Between a bandsaw's table and the deck under it, the band runs through a set of rollers. Hands must be kept out of there.

Datum: the band's plane, the deck's front edge and its top. The rollers' axes are 70 mm up. They reach 34 mm to each side, up to 89 mm up, and forward to 4 mm behind the edge. Their thumb screws are wider and come forward to 78 mm. Two M5 threads in the deck lie 55 mm left, 22 and 64 mm back. The deck has a 12 mm slit for the band, open to the front. On the right, the fixed rack for shifting the rollers stands on the deck, 33 to 41 mm out and from 56 mm back. Beyond it, from 49 mm out, their slide comes forward to 36 mm.

From the table hang two plates whose front faces are 2 mm behind the edge; they swing down to 93 mm above the deck. Two hinged flaps hang 43 mm either side and need something to lie on. A door shuts 5 mm in front of the edge, up to 4 mm below the deck's top.

New bands go in from the front. 500 a year.

A fixed U round the rollers covers front and sides, and the table's flaps close the gap above its sides by lying on it. It is laser-cut and folded from 1.5 mm S235, then powder-coated. That thickness leaves 3.5 mm to the door.

The U is 86 mm wide outside, so the flaps hang straight onto its sides. Inside, 7.5 mm remain beside the rollers and 0.5 mm beside the rack, which stands still like the guard. The sides reach 87 mm up, within 2 mm of the rollers' highest setting, and end 76 mm back, just before the thumb screws. The front rises to 103 mm and so overlaps the swinging plates by 10 mm.

A tongue 28 mm wide hangs from the front over the slit's open end, to 16 mm below the deck's top.

One foot, turned out to the left, away from the slide, takes both M5 screws. With those out, the guard slides off forwards. That costs a tool at every band change, but closes the front down to a 4 mm gap over the deck, too low for a finger.

CAD program (CadQuery, mm):

```python
"""Lower guard. x = 235 is the band's plane, y = 0 the deck's front edge, with +y to the rear, and z = 815 the deck's top."""

import cadquery as cq

DECK_Z = 815
BLADE_X = 235
LOWER_GUIDE_Z = 885
GUARD_T = 1.5
LOWER_GUARD_HALF, LOWER_GUARD_Y, LOWER_GUARD_Z = 43, 76, (902, 918)  # the tops of its sides and its front
CLEAR = {3: 3.4, 4: 4.5, 5: 5.5, 6: 6.6, 8: 9, 10: 11, 12: 13.5}

LOWER_GUARD_SCREWS = [(BLADE_X - LOWER_GUARD_HALF - 12, y) for y in (22, 64)]

left, right = BLADE_X - LOWER_GUARD_HALF, BLADE_X + LOWER_GUARD_HALF
(sides, front), rear = LOWER_GUARD_Z, LOWER_GUARD_Y


def channel(half, y, r):
    """A block from y to the rear, its two front corners rounded."""
    return (
        cq.Workplane("XY", origin=(BLADE_X, (y + rear) / 2, DECK_Z + 4))
        .rect(2 * half, rear - y)
        .extrude(sides - DECK_Z - 4)
        .edges("|Z and <Y")
        .fillet(r)
    )


def plate(width, bottom, top, r):
    """A rounded plate in the guard's front."""
    return (
        cq.Workplane("XZ", origin=(BLADE_X, 0, (bottom + top) / 2))
        .rect(width, top - bottom)
        .extrude(GUARD_T)
        .edges("|Y")
        .fillet(r)
    )


guard = channel(LOWER_GUARD_HALF, -GUARD_T, 2 * GUARD_T).cut(channel(LOWER_GUARD_HALF - GUARD_T, 0, GUARD_T))
guard = guard.union(plate(2 * (LOWER_GUARD_HALF - 4), LOWER_GUIDE_Z, front, 3))
guard = guard.union(plate(28, DECK_Z - 16, DECK_Z + 8, 2))  # covers the deck's slit

foot = (
    cq.Workplane("XZ", origin=(0, rear, 0))
    .polyline([
        (left - 20, DECK_Z),
        (left + GUARD_T, DECK_Z),
        (left + GUARD_T, DECK_Z + 10),
        (left, DECK_Z + 10),
        (left, DECK_Z + GUARD_T),
        (left - 20, DECK_Z + GUARD_T),
    ])
    .close()
    .extrude(rear - 10)
    .edges("|Y and >X and <Z")
    .fillet(2 * GUARD_T)
    .edges(cq.selectors.NearestToPointSelector((left, (10 + rear) / 2, DECK_Z + GUARD_T)))
    .fillet(GUARD_T)
)
screws = (
    cq.Workplane("XY", origin=(0, 0, DECK_Z))
    .pushPoints(LOWER_GUARD_SCREWS)
    .circle(CLEAR[5] / 2)
    .extrude(GUARD_T)
)

result = guard.union(foot).cut(screws)
```
